Needed: 4,000 a year, four per robot.
- Two of these stand on a cleaning tool's beam and guide it as it rises and falls.
- Datum: the top face of the upper guide bush.
- Bushes: plain plastic, bore 12.03 mm; the lower one's middle is 123 below the datum.
- Beam: its upper face is 164 below the datum with the tool on the floor. The tool must be able to drop 10 further, and then be stopped by a washer on the rod's upper end. It also lifts by 30.
- Loads per rod: 20 N of rearward drag at floor level, 242 below the datum, and 25 N upward from the floor, 57 behind the rod.
- The beam is reached from below, the washer from above.
- Dirty water and detergent run down it.

The lowest position sets the length: 164 + 10 = 174 mm from the beam to the washer's seat. The rod is then its own stop, with nothing to adjust.

The loads bend it most at the lower bush: 20 N x 119 mm + 25 N x 57 mm = 3.8 N m. A solid 12 mm rod has 170 mm³, so it sees 22 MPa. With the tool on the floor, the lower threaded hole ends 22 mm below that point.

I turn it from 303 stainless, which stands the water and cuts cleanly, and grind it to 11.95 mm, for a free fit and long life in the plastic. Each end is drilled and tapped M6, 15 mm deep, for a screw through the beam below and one for the washer above. The upper end has a chamfer 1 mm long, so that it enters the bushes without scraping them. The lower edge is broken by half that.

CAD program (FreeCAD, mm):

```python
"""Guide rod. It stands on the beam at z = 0, and z points up; with the tool on the floor, the brief's datum is at z = 164."""

import FreeCAD as App
import Part
from FreeCAD import Vector

CHASSIS_T = 3
UNDER = 172
FLOOR = UNDER + CHASSIS_T
SINK = 10
BEAM_Z = 76
BEAM_T = 2
SLEEVE_H = 66
ROD_D = 12
ROD_L = FLOOR + SLEEVE_H + 1 - BEAM_Z - BEAM_T + SINK
Z = Vector(0, 0, 1)

ROD_THREAD = (15, 19)  # M6: depth of thread and of hole


def make_guide_rod():
    r = (ROD_D - 0.05) / 2
    foot = Part.makeCone((ROD_D - 1) / 2, r, 0.5)
    shank = Part.makeCylinder(r, ROD_L - 1.5, Vector(0, 0, 0.5))
    tip = Part.makeCone(r, (ROD_D - 2) / 2, 1, Vector(0, 0, ROD_L - 1))
    rod = foot.multiFuse([shank, tip]).removeSplitter()

    # A threaded hole in each end
    for end, inward in [(Vector(0, 0, 0), Z), (Vector(0, 0, ROD_L), -Z)]:
        rod = rod.cut(Part.makeCylinder(6 / 2, ROD_THREAD[0], end, inward))
        rod = rod.cut(Part.makeCylinder(5 / 2, ROD_THREAD[1], end, inward))
    return rod


result = make_guide_rod()
Part.show(result)
```
